A camper's fold-down table needs its top: at least 600 x 350 mm, with 12 kg allowed at any corner. Two steel brackets, 520 apart, swing it from hanging to level; from their common hinge axis the arms reach 340 out, their seat is 10.5 above the axis when level, and each takes four 3.5 x 12 mm wood screws, through 2 mm of steel, at 60 and 300 out, 19 either side of its centre. A cabinet face stands 10.5 behind the axis and must not be touched, even 2 degrees above level, and a magnet's steel disc, 22 across and 2 thick, is held by one more such screw midway between the brackets, 374.5 out. People brush past the free edge in a narrow aisle. 300 a year.

The top is a 680 x 400 mm board of 15 mm birch plywood, about 2.8 kg, so it lifts easily with one hand. It extends 80 mm past each bracket's centre. A 118 N corner load then tries to lift the far side with only 118 x 80 / 520 = 18 N, shared by four screws.

The rear edge runs 7 mm behind the hinge axis, which leaves 3.5 mm to the cabinet when level and about 2.6 at 2 degrees above. The front edge is 393 out, so the magnet's disc lies fully under the board.

The free corners have a 20 mm radius and the edges a 1 mm chamfer, above and below, for people passing. Legs and lifting fingers meet the lower edges too, which a chamfer on top alone would leave square. The screw pilots are 11 deep from below, so the top stays unbroken. The leaf is drilled first, then turned over for its outline and top edges; a hand router with a bearing-guided chamfer bit then breaks the lower ones.

The model, in CadQuery:

```python
"""Table leaf, drawn level.

x runs out from the hinge axis, y along it from midway between the brackets,
z up from the leaf's underside, which lies 10.5 above the axis.
"""

import cadquery as cq

PLY = 15
CORNER_R = 2
EDGE_BREAK = 1
OPENING_R = 20
TABLE_L, TABLE_W, TABLE_Z, TABLE_HEEL = 680, 400, 675, 7
CATCH_Z = 275
SCREW_L, SCREW_PILOT = 12, 2.5
METAL = 2  # flanges of the fittings
BRACKET_PITCH = 520
BRACKET_T = 21
ARM_EAR_XS, ARM_EAR_PITCH = (60, 300), 38


def pair(pitch):
    return -pitch / 2, pitch / 2


LEAF_SCREWS = [(x, bracket + y) for bracket in pair(BRACKET_PITCH) for x in ARM_EAR_XS for y in pair(ARM_EAR_PITCH)]
KEEPER = (TABLE_Z - PLY - BRACKET_T / 2 - CATCH_Z, 0)

# pilot holes, blind from the underside
pilots = (
    cq.Workplane("XY")
    .pushPoints([*LEAF_SCREWS, KEEPER])
    .circle(SCREW_PILOT / 2)
    .extrude(SCREW_L - METAL + 1)
)

result = (
    cq.Workplane("XY", origin=(-TABLE_HEEL, 0, 0))
    .box(TABLE_W, TABLE_L, PLY, centered=(False, True, False))
    .edges("|Z and >X").fillet(OPENING_R)
    .edges("|Z and <X").fillet(CORNER_R)
    .faces(">Z or <Z").edges().chamfer(EDGE_BREAK)
    .cut(pilots)
)
```
